A wind turbine's generator is braked by shorting its three leads. That works only while the three phases stay joined at their far ends, inside the generator. This part joins them, and it must have nothing in it that can open.

The phases' ends are 1.7 mm across and lie in one level plane, on an arc of radius 38.5 mm about the rotor's axis. They come in from outside at 0°, 40° and 80°, turn with a 2 mm bend, and follow the arc to 13.3° further on. Coils and their links fill the space outside radius 40. Inside, there is room down to radius 32. The housing's floor is 3.8 mm below the ends' plane, and the rotor turns 9.2 mm above it.

Each phase brings 15 A in a long storm, and 29 A at most for moments. Surroundings can reach 170 °C. One per generator, 5,000 a year.

Brake current has to pass here at any time, so the link is one piece of copper wire, with no fuse, plug or screw.

It is bent to an arc of radius 36.75 mm, which lays it against the inner side of the three ends, away from the coils. It spans 93.3°, from the start of the first end to the tip of the third, so every end lies beside it for about 7 mm after its bend. That is room for a crimped band round each pair, which holds without solder that heat could soften.

The wire is 1.8 mm thick, or 2.54 mm². No stretch of it carries more than one phase's current: 15 A is 5.9 A/mm² and the brief 29 A is 11.4. Soft copper takes the single bend easily. Lying level, it keeps 2.9 mm from the floor.

CAD program (build123d, mm):

```python
"""Star link."""

from build123d import *

SLOTS = 27
SLOT_STEP = 360 / SLOTS
PHASES = 3
PHASE_SHIFT = 3
TAIL_D = 1.7
TAIL_R = 38.5
STAR_D = 1.8
STAR_LAP = 1
STAR_R, STAR_ARC = TAIL_R - (TAIL_D + STAR_D) / 2, ((PHASES - 1) * PHASE_SHIFT + STAR_LAP) * SLOT_STEP


def wire_along(path, d):
    with BuildPart() as wire:
        with BuildSketch(Plane(path @ 0, z_dir=path % 0)):
            Circle(d / 2)
        sweep(path=path)
    return wire.part


with BuildLine() as path:
    CenterArc((0, 0), STAR_R, 0, STAR_ARC)

result = wire_along(path.wire(), STAR_D)
```
